Four hoses from an air hoist arrive on top of a vacuum lifter, and small tubes carry the air on inside. This part joins them and takes the hoses' pull. x is right and y back from the lifter's post; depths are below the part's top, which bears under a 1.5 mm cover plate.

- Hose elbows from above, taper R ends set in sealant, up to 7.5 mm engaged in parallel ports: G3/8 supply (46, -4) and hoist line (80, -4); G1/8 (46, 28); G1/4 (80, 28).
- Tube fittings from below: G1/8 under each G3/8, M5 under the others.
- A pressure-sensing valve, M5, enters the hoist line from the front at x = 80, depth 14.5.
- Cover plate's M3 screws: (46, 12), (80, 12).
- Rear wall at y = 42.1, M4 screws at x 35 and 91, depth 12.5.
- Air at 6.9 bar; damp workshops; 150 a year.

Each hose port stands right over its tube fitting, so every passage can be a straight hole drilled from both ends, with no cross drilling to plug. I mill a plain block of 6061, 70 × 60 × 24 mm, which stands damp air without a coating.

From above the ports are tapped 10 mm deep, more than the elbows' 7.5 mm. The G3/8 ports' tap drill is 15.25 mm, because a 15.5 mm drill would be 0.1 mm over that thread's largest minor diameter, 15.395 mm. The fittings' holes come up 12 mm from below and meet the drilled holes, which run on past those threads. The sensing hole runs 14 mm in from the front to the middle of the hoist line, so the valve reads that pressure directly.

The large threads keep 5.7 mm of wall to the front face, ample at 6.9 bar. Two M4 threads in the back hold the block to the wall, and the cover plate's screws fit between the front and rear ports.

CAD program (CadQuery, mm):

```python
"""Port block. x and y are the brief's; z is the height above the lips of the lifter's suction cups, and the block's top lies at z = 186.48."""

from math import radians, tan
import cadquery as cq

X, Y, Z = cq.Vector(1, 0, 0), cq.Vector(0, 1, 0), cq.Vector(0, 0, 1)
# threads: diameter, pitch, drill
M3 = (3, 0.5, 2.5)
M4 = (4, 0.7, 3.3)
M5 = (5, 0.8, 4.2)
G18, G14, G38 = (9.728, 0.907, 8.8), (13.157, 1.337, 11.8), (16.662, 1.337, 15.25)
DRILL_POINT = 118
SKIN = 1.52
SHEET = 1.9
BOX_REAR = 44
BOX_TOP = 188
ROOF = BOX_TOP - SKIN
REAR_WALL = BOX_REAR - SHEET
PORT_X, PORT_Y = (46, 80), (-4, 28)
BLOCK_LEFT, BLOCK_RIGHT, BLOCK_FRONT, BLOCK_H = 29, 99, -18, 24
BLOCK_BOTTOM = ROOF - BLOCK_H
BLOCK_SCREW_X, BLOCK_SCREW_Z, SENSE_Z = (35, 91), 174, 172
PLATE_SCREWS = [(x, sum(PORT_Y) / 2) for x in PORT_X]


def tapped(at, along, thread, length):
    """A blind tapped hole, drilled three pitches deeper."""
    _, pitch, _ = thread
    return at, along, thread, length + 3 * pitch, length


def drill(body, bores):
    """Cuts drilled and tapped holes, with the drill's point, from the body."""
    for at, along, (major, _, bore), depth, length in bores:
        radius, point = bore / 2, bore / 2 / tan(radians(DRILL_POINT / 2))
        tool = (
            cq.Workplane(cq.Plane(origin=at, xDir=X, normal=X.cross(along)))
            .polyline([
                (0, 0), (major / 2, 0), (major / 2, length), (radius, length),
                (radius, depth), (0, depth + point),
            ])
            .close()
            .revolve(360, (0, 0), (0, 1))
        )
        body = body.cut(tool)
    return body


PORTS = {
    "supply": ((PORT_X[0], PORT_Y[0]), G38, G18), "hoist": ((PORT_X[1], PORT_Y[0]), G38, G18),
    "warning": ((PORT_X[0], PORT_Y[1]), G18, M5), "load": ((PORT_X[1], PORT_Y[1]), G14, M5),
}  # place, the elbow's thread, the fitting's thread
SENSE_PORT = ((PORT_X[1], BLOCK_FRONT, SENSE_Z), Y, M5, PORT_Y[0] - BLOCK_FRONT, 5.5)  # into the hoist line
# place, direction, thread, drilled depth, tapped depth
BLOCK_BORES = [
    SENSE_PORT,
    *[tapped((*place, ROOF), -Z, elbow, 10) for place, elbow, _ in PORTS.values()],
    *[tapped((*place, ROOF), -Z, M3, 8) for place in PLATE_SCREWS],
    *[((*place, BLOCK_BOTTOM), Z, fitting, BLOCK_H / 2, 7) for place, _, fitting in PORTS.values()],
    *[tapped((x, REAR_WALL, BLOCK_SCREW_Z), -Y, M4, 10) for x in BLOCK_SCREW_X],
]

block = cq.Workplane(origin=(BLOCK_LEFT, BLOCK_FRONT, BLOCK_BOTTOM)).box(
    BLOCK_RIGHT - BLOCK_LEFT, REAR_WALL - BLOCK_FRONT, BLOCK_H, centered=False
)

result = drill(block, BLOCK_BORES)
```
